On each side of a quadcopter, the front and rear arms need a tie so that a knock cannot swing them together or apart.

The tie lies on flat lugs, level with each other, and M3 screws with 5.7 mm heads hold it. From its midpoint, with x along the craft and y outward, the screws are at (±62, 0) and (±65.9, 5.4). It must take 20 N along its length, in push or pull, without buckling. It carries no lift, because both arms rise together. It sits under the propellers in dry outdoor air, and should weigh only a few grams. We need 4,000 a year.

Push is the hard case, since a thin strip buckles long before it tears. I take phenolic laminate at 8 GPa, 2 mm thick and 6.5 mm wide. Over the 124 mm between the inner screws it buckles at π² × 8,000 × 4.33 / 124² = 22 N with hinged ends, against 20 N. Two screws at each end hold it better than hinges, so the real margin is larger.

The strip runs straight between the inner screws, so the push has no sideways offset there. The ends widen, mostly outward, to reach the second screws. Those sit 6.7 mm from the first, which leaves about 1 mm between the heads. The outline is the same at both ends, so one routed shape fits either side of the craft.

CAD program (build123d, mm):

```python
"""Brace."""

from build123d import *

M3_CLEAR = 3.2
BRACE_T = 2
BRACE_Y, BRACE_W = 74, 6.5
BRACE_HOLES = [(62, BRACE_Y), (65.9, 79.4)]
BRACE_END = [(57.5, BRACE_Y - BRACE_W / 2, 3), (60, 70, 2), (63.3, 70.3, 1.5), (71.8, 82.4, 1), (64.8, 82.4, 3), (57, BRACE_Y + BRACE_W / 2, 2)]


def flip_x(corners):
    return [(-x, y, r) for x, y, r in reversed(corners)]


def profile(corners):
    """The face inside an outline."""
    turn = sum(a[0] * b[1] - a[1] * b[0] for a, b in zip(corners, corners[1:] + corners[:1]))
    corners = corners if turn > 0 else corners[::-1]
    with BuildSketch() as face:
        with BuildLine():
            FilletPolyline([c[:2] for c in corners], radius=[c[2] for c in corners], close=True)
        make_face()
    return face.sketch


with BuildPart() as brace:
    with BuildSketch():
        with Locations((0, -BRACE_Y)):
            add(profile(BRACE_END + flip_x(BRACE_END)))
    extrude(amount=BRACE_T)
    with Locations([(side * x, y - BRACE_Y) for x, y in BRACE_HOLES for side in (-1, 1)]):
        Hole(M3_CLEAR / 2)

result = brace.part
```
